A lead screw drives a 5 mm thick aluminium bridge back and forth in a plate reader, and this part ties the screw's nut to the bridge. The screw's axis runs along the travel, 12 mm above the bridge's top face. The nut has a 10.2 mm body, 20 mm long behind its 22 mm flange, and two M3 screws on a 16 mm circle. Normal thrust is 30 N; a stalled motor gives up to 300 N. Directly above the axis, a magnet 4 mm across and 2 mm thick must pass 2 mm under a fixed sensor whose tip is 39 mm above the bridge. There is 15 mm of room on each side of the axis. Make 300 a year.

The part links three heights: the bridge at 0, the screw at 12 mm and the magnet at 37 mm. One upright milled block of aluminium 6061-T6 covers them all, 28 mm wide, 12 mm thick and 37 mm tall. A separate magnet post would only add a joint.

The nut's body passes through a 10.4 mm bore. Its two M3 screws sit above and below the bore, at 4 and 20 mm, which keeps them clear of the fixing threads.

Those are two M4 threads in the base, 9 mm deep and 18 mm apart, for screws driven up through the bridge. A stalled motor tips the block with 300 × 12 = 3,600 N mm. Over the 6 mm from the screws to the block's edge that is 600 N, or 300 N on each M4 screw, which is light.

A pocket 4.1 mm across and 2 mm deep sets the magnet flush with the top, 2 mm under the sensor.

CAD program (CadQuery, mm):

```python
"""Nut block."""

import cadquery as cq

SIDES = (-1, 1)
PITCH = {2.5: 0.45, 3: 0.5, 4: 0.7, 5: 0.8, 6: 1, 12: 1.5}

NUT_BORE = 10.4
NUT_HOLES = 16
Y_SCREW_H = 12
BLOCK_T = 12
BLOCK_W = 28
BLOCK_H = 37
NUT_SCREWS = [(0, s * NUT_HOLES / 2) for s in SIDES]
BLOCK_SCREWS = [(s * 9, 0) for s in SIDES]


def tap(body, places, d, depth, pitch=None):
    """A blind thread, its core drilled three pitches deeper."""
    pitch = pitch or PITCH[d]
    return (
        body.pushPoints(places)
        .hole(d, depth)
        .pushPoints(places)
        .hole(d - pitch, depth + 3 * pitch)
    )


part = cq.Workplane("XY").box(BLOCK_W, BLOCK_T, BLOCK_H, centered=(True, True, False))

part = (
    part.faces("<Y")
    .workplane(origin=(0, 0, Y_SCREW_H))
    .hole(NUT_BORE)
    .pushPoints(NUT_SCREWS)
    .hole(3)
)

part = tap(part.faces("<Z").workplane(origin=(0, 0, 0)), BLOCK_SCREWS, 4, 9)

part = part.faces(">Z").workplane(origin=(0, 0, BLOCK_H)).hole(4.1, 2)

result = part
```
